This is the rear upright of a desk pedestal's left side frame. Heights are from the floor, depths from the pedestal's rear face.

- The frame is 22 mm thick and 615 mm high; the desk's top section rests on it.
- Side rails meet its front edge: 80 mm high at the foot, 65 mm at the top, with tenons 20 mm long and 6 mm thick in mid-thickness. A 6 mm panel fills the space between them.
- Drawer runners 30 mm high lie 4 mm into the inner face, with undersides at 50, 274 and 452 mm; a fourth strip fills 585 to 615 mm. All end 45.5 mm from the rear face.
- The pedestal's back enters the inner face with 6 mm tongues, 9.5 mm long, centred 11 mm from the rear face.
- Worst load: 1,000 N straight down.
- Heated rooms with damp seasons. 240 a year.

The piece is mostly a meeting place for joints, so their room sets its width. I use pine, sawn to 615 x 60 x 22 mm and worked on the router.

A 6.2 mm groove, 10 mm deep, runs the whole front edge for the panel. At both ends it deepens to 20.5 mm as a slot mortise for the rail, and runs out on the cutter's 30 mm radius. The groove for the back is also 6.2 mm wide and 10 mm deep. At 60 mm wide, the stile keeps 25 mm of wood between that groove and the mortises.

Four housings, 4 mm deep, take the runners. They start 42 mm from the rear face, so their 3 mm corner radii lie clear of the runners' square ends. The top one is open upwards.

Where mortise, groove and housing coincide, about 1,060 mm² is left: 1,000 / 1,060 = 0.9 MPa, which is little for pine along the grain. The outer rear corner is rounded to 1.5 mm.

The model, in FreeCAD:

```python
"""Left rear stile, lying on its outer face: X is the height from the floor, Y the depth from the rear face."""

import FreeCAD as App
import Part
from FreeCAD import Vector

STOCK = 22  # thickness of the planed frame timber; all pine is dried to 9 % moisture
PLINTH_H = 72
DEEP_H = 202
MIDDLE_H = 156
UPPER_H = 119
STILE_W, TOP_RAIL_W, BOTTOM_RAIL_W = 60, 65, 80  # side frames; the muntin is as wide as a stile
EASE = 1.5  # radius on outer corners, drawer fronts, the pulls' lips and the top section's lower edges
PLY = 6  # panels, and the tongues that share their grooves
PLAY, FLOAT = 0.2, 0.5  # across a glued joint; beyond a tenon, a tongue or a panel's edge
GROOVE_W, GROOVE_D = PLY + PLAY, 10
RAIL_TENON, SLOT_R = 20, 30  # side rail tenons, in slot mortises that run out with the cutter's radius
FRONT_RAIL_W = 45
SLOT_D = RAIL_TENON + FLOAT
CORNER_R = 3  # inside corners of housings and the lock seat
RUNNER_H, HOUSING_D = 30, 4  # L section: its upstand lies flush with the stiles and guides the drawer
MIDDLE_Z = PLINTH_H + DEEP_H + STOCK
UPPER_Z = MIDDLE_Z + MIDDLE_H + STOCK
PEDESTAL_H = UPPER_Z + UPPER_H + STOCK
RUNNER_Z = [z - STOCK for z in (PLINTH_H, MIDDLE_Z, UPPER_Z)]  # undersides


def trench(x, y, length, width, depth, face=STOCK):
    """A groove, housing or rebate in the upper face, centred on x, y."""
    return Part.makeBox(
        length, width, depth, Vector(x - length / 2, y - width / 2, face - depth)
    )


def edge_groove(y, length, depth=GROOVE_D):
    """The groove for a panel or tongue in the edge at y."""
    corner = Vector(-length / 2, y - depth, (STOCK - GROOVE_W) / 2)
    return Part.makeBox(length, 2 * depth, GROOVE_W, corner)


HOUSINGS = [(z + RUNNER_H / 2, RUNNER_H + PLAY) for z in RUNNER_Z]
HOUSINGS += [(PEDESTAL_H - RUNNER_H / 2 + CORNER_R, RUNNER_H + PLAY + 2 * CORNER_R)]
HOUSING_Y = FRONT_RAIL_W - CORNER_R

post = Part.makeBox(PEDESTAL_H, STILE_W, STOCK)
eased = [e for e in post.Edges if e.CenterOfMass.y < EASE and e.CenterOfMass.z < EASE]
post = post.makeFillet(EASE, eased)
post = post.cut(edge_groove(STILE_W, 2 * PEDESTAL_H))

# slot mortises
for x, rail in ((0, BOTTOM_RAIL_W), (PEDESTAL_H, TOP_RAIL_W)):
    y = STILE_W - SLOT_D + SLOT_R
    z = (STOCK - GROOVE_W) / 2
    a = Vector(x - rail, y - SLOT_R, z)
    b = Vector(x + rail, y - SLOT_R, z)
    c = Vector(x + rail, y + SLOT_R, z)
    d = Vector(x - rail, y + SLOT_R, z)
    outline = Part.Wire([
        Part.LineSegment(a, b).toShape(),
        Part.Arc(b, Vector(x + rail + SLOT_R, y, z), c).toShape(),
        Part.LineSegment(c, d).toShape(),
        Part.Arc(d, Vector(x - rail - SLOT_R, y, z), a).toShape(),
    ])
    slot = Part.Face(outline).extrude(Vector(0, 0, GROOVE_W))
    post = post.cut(slot)

for x, breadth in HOUSINGS:
    housing = trench(x, HOUSING_Y + STILE_W / 2, breadth, STILE_W, HOUSING_D)
    upright = [e for e in housing.Edges if abs(e.tangentAt(e.FirstParameter).z) > 0.9]
    post = post.cut(housing.makeFillet(CORNER_R, upright))

# groove for the back
post = post.cut(trench(PEDESTAL_H / 2, STOCK / 2, PEDESTAL_H, GROOVE_W, GROOVE_D))

result = post.removeSplitter()
Part.show(result)
```
